Needed: 400,000 bearings a year for the wheel shafts of a toy car, four to a car.

- The shaft is hardened steel, 5.8 mm across, as headed and not ground. It turns at up to 550 rpm either way.
- The seat is a counterbore 6 mm deep in a plastic boss, round a 6.6 mm through hole. It is 8.95 mm across at the bottom and widens to 9.08 mm at the mouth. The boss is 12.8 mm across.
- The underside of the shaft's hexagon head, 10 mm across flats, runs 2.2 mm outside the seat's mouth. It pushes the bearing inward when the car is hit from the side. The corner under the head has a 0.5 mm fillet.
- A flat landing presses the shaft against the bearing with about 770 N.
- Dust and grit get in, and nobody will oil it.

Acetal runs dry on steel and moulds to size, so it needs neither oil nor machining.

The bore is 6 mm, which gives the unground shaft 0.2 mm of play and lets some grit pass. It bears over 7.2 mm: 770 N on 5.8 x 7.2 mm is 18 MPa, for an instant.

The outside follows the seat's taper, 9.0 mm near the inner end and 9.1 mm under the flange. So the 0.04 mm press grips along the whole length and not just at one edge.

A flange 13 mm across and 2 mm thick takes the head's thrust and covers the hexagon's corners, which measure 11.5 mm. It leaves 0.2 mm of end play. The bore's outer edge has a 0.5 mm chamfer to clear the fillet under the head. Small chamfers at the inner end guide the bush into its seat.

The part in CadQuery (millimetres):

```python
"""Outer bush."""

import math
import cadquery as cq

DRAFT = 0.6  # degrees, on the outside, to match the seat; the bore is straight
JOURNAL = 6
SHAFT_EDGE = 0.5
OUTER_BUSH = (JOURNAL, 9, 6, 13, 2)


def lean(height, draft=DRAFT):
    return abs(height) * math.tan(math.radians(draft))


def turned(points, arc=360):
    """Revolves a profile of (radius, z) about z."""
    return cq.Workplane("XZ").polyline(points).close().revolve(arc, (0, 0), (0, 1))


def flanged_bush(bore, outside, length, flange, thickness):
    """Its flange stands on z = 0. It has a lead-in at both ends, and its outside has its seat's draft, so that it bears over its whole length."""
    inner, outer = bore / 2, outside / 2
    return turned([
        (inner, 0.3 - length),
        (inner + 0.3, -length),
        (outer - 0.3, -length),
        (outer, 0.5 - length),
        (outer + lean(length - 0.5), 0),
        (flange / 2, 0),
        (flange / 2, thickness),
        (inner + SHAFT_EDGE, thickness),
        (inner, thickness - SHAFT_EDGE),
    ])


result = flanged_bush(*OUTER_BUSH)
```
